This bare board links a plug-in controller card to two small motors, 9 mm above a robot's deck; x runs forward from the deck's rear edge, y left from its middle, and the batteries end at x 28. The card's connector has its rear face at x 91.3 with 80 tails, 0.5 x 0.3 mm, in rows 0.6, 2.5, 4.4 and 6.3 mm behind it, each row at 2.54 mm pitch, and two 3 mm thick uprights at y ±10.5 with rear faces at x 92.3 can locate the board. It also carries 12-way and 3-way terminals (0.9 mm pins at 3.5 mm), 16-pin and 18-pin sockets with rows 7.62 mm apart, a buzzer (pins 7.6 mm apart), a two-pin header (0.64 mm square) and a three-leg regulator with 0.6 mm leads, plus four standoffs for 3.2 mm holes; beginners solder it, 500 a year.

Beginners solder best with all leaded parts on top and all their joints below. The board is therefore 1.6 mm FR4 with copper on the underside only, etched and drilled, and four wire links make the crossings.

It measures 50.6 x 61 mm and starts at x 43, which leaves 15 mm behind it for motor wires and for changing cells. The front edge, at x 93.6, has two notches 3.4 mm wide and 1.5 mm deep. They take the uprights with 0.2 mm play, and 0.3 mm chamfers at their mouths help if the board comes down slightly behind them and is eased forward.

Drills follow the leads: 0.8 mm for wires and connector tails, 1.0 mm for the square header pins and 1.1 mm for the terminals. Neighbouring connector holes in adjacent rows keep about 1.5 mm of laminate between them, enough for pads on one side. The four 3.2 mm standoff holes are spread towards the corners where the parts leave room.

The model, in build123d:

```python
"""Driver board."""

from build123d import *

CUT = Mode.SUBTRACT
SIDES = (-1, 1)  # right, left
WHEEL_D = 40
LEAD_IN = 0.3
BOX_W = 22.5
AXLE_Z = WHEEL_D / 2
PLATE_T = 3
PLATE_Z = AXLE_Z + BOX_W / 2
DECK_Z = PLATE_Z + PLATE_T
STANDOFF_H = 9
STANDOFF_HOLE_D = 3.2
STANDOFFS = [(50.6, -27.3), (56.3, 23.5), (78.3, -19), (80.5, 27.3)]
BOARD_REAR, BOARD_FRONT, BOARD_W, BOARD_T = 43, 93.6, 61, 1.6
BOARD_Z = DECK_Z + STANDOFF_H
PARTS_Z = BOARD_Z + BOARD_T
GRID = 2.54
DIP_ROWS = 7.62
TERMINAL_PITCH = 3.5
STRIP_AT, STRIP_WAYS, POWER_AT, POWER_WAYS = (50.3, 3.9), 12, (74.4, -24.9), 3
BRIDGE_AT, BRIDGE_PINS, SPARE_AT, SPARE_PINS = (61.4, -14.85), 16, (61.4, 7.5), 18
BUZZER_AT = (71.2, 24.2)
BUZZER_PITCH = 7.6
HEADER_AT = (79.7, 20.6)
REGULATOR_AT = (73.4, -18.2)
LINKS = {  # centre, span, direction
    "Long link": ((77.8, 0), 9 * GRID, 90),
    "Far link": ((81, 6.6), 3 * GRID, 90),
    "Near link": ((81, -3.8), 3 * GRID, 90),
    "Red link": ((74.8, -4.45), 3.5 * GRID, 0),
}
EDGE_X = 91.3
EDGE_L = 13
CONTACTS = 40
CONTACT_PITCH = 1.27
TAIL_ROWS = (-6.3, -4.4, -2.5, -0.6)  # behind the housing: two rows for the upper contacts, two for the lower
SKID_Y = 10.5
POST_X = (92.3, 104)
NOTCH_PLAY = 0.2
NOTCH_R = 0.5


def row(count, pitch):
    return [(k - (count - 1) / 2) * pitch for k in range(count)]


def dip_pins(pins):
    """Pin 1 first; the notch is toward -y."""
    ys = row(pins // 2, GRID)
    return [(DIP_ROWS / 2, y) for y in ys] + [(-DIP_ROWS / 2, y) for y in reversed(ys)]


def tail_pins():
    """The upper contacts 1 to 40 from the card's left, then the lower ones."""
    ys = row(CONTACTS, -CONTACT_PITCH)
    return [(TAIL_ROWS[level + k % 2], y) for level in (0, 2) for k, y in enumerate(ys)]


def board_parts():
    """Each leaded part: its place and direction, its pins in its own frame, and their drill."""
    pair = lambda span: [(x, 0) for x in row(2, span)]
    return {
        "Motor terminal": (STRIP_AT, -90, [(x, 0) for x in row(STRIP_WAYS, -TERMINAL_PITCH)], 1.1),
        "Power terminal": (POWER_AT, 0, [(x, 0) for x in row(POWER_WAYS, TERMINAL_PITCH)], 1.1),
        "Bridge socket": (BRIDGE_AT, 0, dip_pins(BRIDGE_PINS), 0.8),
        "Spare socket": (SPARE_AT, 0, dip_pins(SPARE_PINS), 0.8),
        "Buzzer": (BUZZER_AT, 180, pair(BUZZER_PITCH), 0.8),
        "Header": (HEADER_AT, 0, pair(GRID), 1.0),
        "Regulator": (REGULATOR_AT, 90, [(x, 0) for x in row(3, GRID)], 0.8),
        "Edge connector": ((EDGE_X, 0), 0, tail_pins(), 0.8),
        **{name: (at, angle, pair(span), 0.8) for name, (at, span, angle) in LINKS.items()},
    }


def on_board(name):
    at, angle, _, _ = board_parts()[name]
    return Location((*at, PARTS_Z), (0, 0, angle))


def pin_places(name):
    """Where a part's pins stand in the robot's x and y."""
    return [tuple((on_board(name) * Pos(*pin)).position)[:2] for pin in board_parts()[name][2]]


def board_outline():
    with BuildSketch() as outline:
        with Locations((BOARD_REAR, 0)):
            Rectangle(BOARD_FRONT - BOARD_REAR, BOARD_W, align=(Align.MIN, Align.CENTER))
        with Locations(*[(POST_X[0] - NOTCH_PLAY, side * SKID_Y) for side in SIDES]):  # notches that the two uprights enter
            RectangleRounded(EDGE_L, PLATE_T + 2 * NOTCH_PLAY, NOTCH_R, align=(Align.MIN, Align.CENTER), mode=CUT)
        chamfer(outline.vertices().group_by(Axis.X)[-1].sort_by(Axis.Y)[1:-1], LEAD_IN)
    return outline.sketch


with BuildPart() as board:
    with BuildSketch():
        add(board_outline())
        with Locations(*STANDOFFS):
            Circle(STANDOFF_HOLE_D / 2, mode=CUT)
        for name, (*_, drill) in board_parts().items():
            with Locations(*pin_places(name)):
                Circle(drill / 2, mode=CUT)
    extrude(amount=BOARD_T)

result = board.part
```
